Inside the turning core of a small cabinet lock, this code plate must keep the core from turning until a key edge lies 2.45 mm below the axis at its station, when both its ends must sit within the core's radius of 5.87 mm. It slides in a slot 5.2 mm wide and 1.4 thick; a 1.8 mm spring beside it, centred 3.6 mm from the plate's middle, pushes it up 1.1 mm into a housing groove 6 mm wide, and must meet it 1.0 mm above the axis in the key's position, with a fixed stop 3.6 mm above the axis. The key's blade, 2 mm thick and 6.3 high where uncut, passes through it, and forcing the lock puts about 50 N on its side; over all codes, about 500,000 of this depth are needed a year.

A flat plate at about 500,000 a year is a blanking job: 1.2 mm brass strip, window pierced first, outline blanked after, then tumbled.

The body is 5 mm wide, and its ends are arcs of radius 5.85, just inside the core when the key is right. The window's lower ledge lies 2.45 mm below the middle and rests on the key's cut. The window is 6.5 mm high so that the uncut blade passes with 0.2 to spare. At 2.6 mm wide it leaves 1.2 mm of metal on each side, one thickness.

A tab reaches 4.5 mm from the middle and so spans the whole spring. It runs from 1.0 to 2.5 mm above the axis, which gives 1.1 mm of stroke to the stop.

The four locking corners have R 0.3. A plate that only play leaves slightly proud can ride in over the groove's edge, while one that stands out by a whole code step catches.

The model, in OpenSCAD:

```openscad
// Wafer 2.

$fn = 96;

HEAD_D = 14.8;
POCKET_X = 3.6;
CODE = [2, 2, 1, 3, 1];
CUT_STEP = 0.7;
DEPTHS = [1, 2, 3];
WAFER_L = 11.7;
WAFER_W = 5;
WAFER_T = 1.2;
WAFER_R = 0.2;
LOCKING_R = 0.3;
SPRING_D = 1.8;
WINDOW_W = 2.6;
WINDOW_H = 6.5;
TAB_X = POCKET_X + SPRING_D / 2;  // the tab spans its spring
TAB_Y = 1;
TAB_H = 1.5;
BLADE_H = 6.3;
CUT_Y = [for (depth = DEPTHS) BLADE_H / 2 - (depth - 1) * CUT_STEP];  // depth 1 is the uncut edge

module round_outer(r) {
    offset(r = r) offset(delta = -r) children();
}

module round_inner(r) {
    offset(r = -r) offset(delta = r) children();
}

// The spring pushes the tab toward +y; the key bears on the window's lower ledge.
module make_wafer(depth) {
    linear_extrude(WAFER_T)
        difference() {
            round_inner(WAFER_R)
                union() {
                    // A wafer that only play leaves proud rides in over the groove's edge on these corners; a wrong one catches
                    round_outer(LOCKING_R)
                        intersection() {
                            square([WAFER_W, HEAD_D], center = true);
                            circle(d = WAFER_L);
                        }
                    // tab
                    round_outer(WAFER_R)
                        translate([0, TAB_Y])
                            square([TAB_X, TAB_H]);
                }
            // window
            round_outer(WAFER_R)
                translate([0, WINDOW_H / 2 - CUT_Y[depth - 1]])
                    square([WINDOW_W, WINDOW_H], center = true);
        }
}

make_wafer(CODE[0]);
```
